- Body of a powered arm joint; joins reducer, motor, brake and electronics to the link before it. Two per robot, 120 a year.
- Datum: seat of the reducer's flange, z toward its output, mm.
- Reducer: flange Ø95, body Ø74, 25.5 deep, twelve M3 on Ø84.
- Stator: Ø60 × 18, inner end at z −55, windings 4 beyond both ends.
- Brake: Ø60 × 14, face at z −65, spigot Ø38, three M3 on Ø53. Its motor's lead passes 25 off the axis.
- Ø72 drive board behind the brake, with parts to z −95. A cap with an Ø73.9 spigot closes the end at z −108, with radial M3 threads at z −104, 30/150/270°, and an O-ring at z −99.
- Link: face at z −19, hole Ø78, M3 threads on Ø84. It is hollow from z −27; at the elbow a cover with a Ø78.2 hole shuts it at z −46 to −49.
- Four leads up to 3 mm thick, with crimped contacts, run from inside the link to the board.
- Peak torque 120 N m, tilting moment 229 N m. Rain.

The seats of reducer and stator must share an axis, because the rotor hangs on the reducer. So the housing is turned from 6061-T6 bar, with both seats cut in one chucking.

Outside, a Ø96 barrel, 19 mm long, stands on the link, and a Ø78 can passes through it. Long M3 screws clamp reducer, barrel and link together. The tilting moment adds at most 4 × 229 / (12 × 0.084) = 909 N to one of them.

A 5 mm web at z −60 to −65 carries the brake on its far side. Behind it the can is bored to 74 mm, which leaves a 2 mm wall round the board and a smooth seat for the cap's seal. On its way in, the seal slides over the three screw holes at z −104. Sharp inner edges could cut it there, so they are rounded by 0.5 mm.

The leads enter a 15 × 24 mm window in the can's side and run down four 4 mm holes to the board. These are the thin places: 0.8 mm remains between window and stator seat, and 1 mm between neighbouring holes.

CAD program (FreeCAD, mm):

```python
"""Joint housing."""

import math
import FreeCAD as App
import Part
from FreeCAD import Vector

UP = Vector(0, 0, 1)
DOWN = Vector(0, 0, -1)
EAST = Vector(1, 0, 0)
CLEAR = {3: 3.4, 4: 4.5, 5: 5.5, 6: 6.6, 8: 9}  # ISO 273 clearance holes
SLIP = 0.04


def sin(degrees):
    return math.sin(math.radians(degrees))


def cos(degrees):
    return math.cos(math.radians(degrees))


def polar(radius, degrees, centre=(0, 0)):
    return centre[0] + radius * cos(degrees), centre[1] + radius * sin(degrees)


def circle(diameter, count, start=0, centre=(0, 0)):
    """The points of a bolt circle."""
    return [polar(diameter / 2, start + 360 * k / count, centre) for k in range(count)]


def grid(xs, ys):
    return [(x, y) for x in xs for y in ys]


# SIZE20 reducer
REDUCER_PCD = 84
REDUCER_N = 12
REDUCER_BODY = 74
REDUCER_DEPTH = 25.5

WEB_FRONT = -60
WEB_BACK = -65

# Joint drive, for turret and elbow
DRIVE_OD = 60
DRIVE_BACK = -55
GAP_D = 43
BRAKE_PCD = 53
WEB_BORE = 38

BARREL_D = 96
BARREL_L = 19
CAN_D = 78
CAN_BORE = 74
CAN_END = -108
CAP_SCREW_Z = -104
CAN_WAY_X, LANES, WINDOW_Z = -33.2, (-7.5, -2.5, 2.5, 7.5), (-43, -28)  # a way for each of the arm's four leads
CAP_SCREW_ANGLES = (30, 150, 270)


def spots(points, z=0, way=UP):
    """Places whose own z points along way."""
    return [(Vector(x, y, z), way) for x, y in points]


def drill(shape, places, diameter, depth):
    """Holes that go in at these places, against their z."""
    return shape.cut([Part.makeCylinder(diameter / 2, depth, point, way * -1) for point, way in places])


def profile(*corners):
    """The half section of a round piece from (diameter, z) corners; a third number chamfers that corner."""
    plain, points = [Vector(c[0] / 2, 0, c[1]) for c in corners], []
    for k, corner in enumerate(corners):
        if len(corner) > 2:
            for other in (plain[k - 1], plain[(k + 1) % len(plain)]):
                points.append(plain[k] + (other - plain[k]).normalize() * corner[2])
        else:
            points.append(plain[k])
    return Part.Face(Part.makePolygon(points + points[:1]))


# The corners of the seats for reducer and stator, from the flange inward
motor_bore = (
    (REDUCER_BODY, -REDUCER_DEPTH - 1),
    (DRIVE_OD + SLIP, -REDUCER_DEPTH - 1, 0.5),
    (DRIVE_OD + SLIP, DRIVE_BACK),
    (DRIVE_OD - 3, DRIVE_BACK),
)

section = profile(
    (REDUCER_BODY, 0, 0.5),
    *motor_bore,
    (DRIVE_OD - 3, WEB_FRONT),
    (WEB_BORE, WEB_FRONT),
    (WEB_BORE, WEB_BACK),
    (CAN_BORE, WEB_BACK),
    (CAN_BORE, CAN_END, 0.6),
    (CAN_D - SLIP, CAN_END, 0.5),
    (CAN_D - SLIP, -BARREL_L),
    (BARREL_D, -BARREL_L, 0.5),
    (BARREL_D, 0, 0.5),
)
housing = section.revolve(Vector(0, 0, 0), UP, 360)

flange_screws = circle(REDUCER_PCD, REDUCER_N, 180 / REDUCER_N)
housing = drill(housing, spots(flange_screws), CLEAR[3], BARREL_L)

# The holes in the web that carries the brake
brake_screws = circle(BRAKE_PCD, 3, 30)
lead_radius = GAP_D / 2 + 3.5  # where the motor's leads pass the web and the brake
housing = drill(housing, spots(brake_screws, WEB_FRONT), 3, WEB_FRONT - WEB_BACK)
housing = drill(housing, spots([(lead_radius, 0)], WEB_FRONT), 3.6, WEB_FRONT - WEB_BACK)

housing = drill(housing, spots(grid([CAN_WAY_X], LANES), WEB_BACK, DOWN), 4, 25)  # cable ways to the drive, which pass a crimped contact

window = Part.makeBox(8.2, 24, WINDOW_Z[1] - WINDOW_Z[0], Vector(-CAN_D / 2, -12, WINDOW_Z[0]))
window = window.makeFillet(3.5, [e for e in window.Edges if e.BoundBox.XLength > 1])
housing = housing.cut(window)

cap_screws = [(Vector(*polar(CAN_D / 2, a), CAP_SCREW_Z), App.Rotation(UP, a).multVec(EAST)) for a in CAP_SCREW_ANGLES]
housing = drill(housing, cap_screws, CLEAR[3], 3)
mouths = [
    e for e in housing.Edges
    if abs(e.CenterOfMass.z - CAP_SCREW_Z) < 2 and math.hypot(e.CenterOfMass.x, e.CenterOfMass.y) < CAN_BORE / 2 + 0.01
]
housing = housing.makeFillet(0.5, mouths)  # the cap's O-ring slides over these inner edges

result = housing
Part.show(result)
```
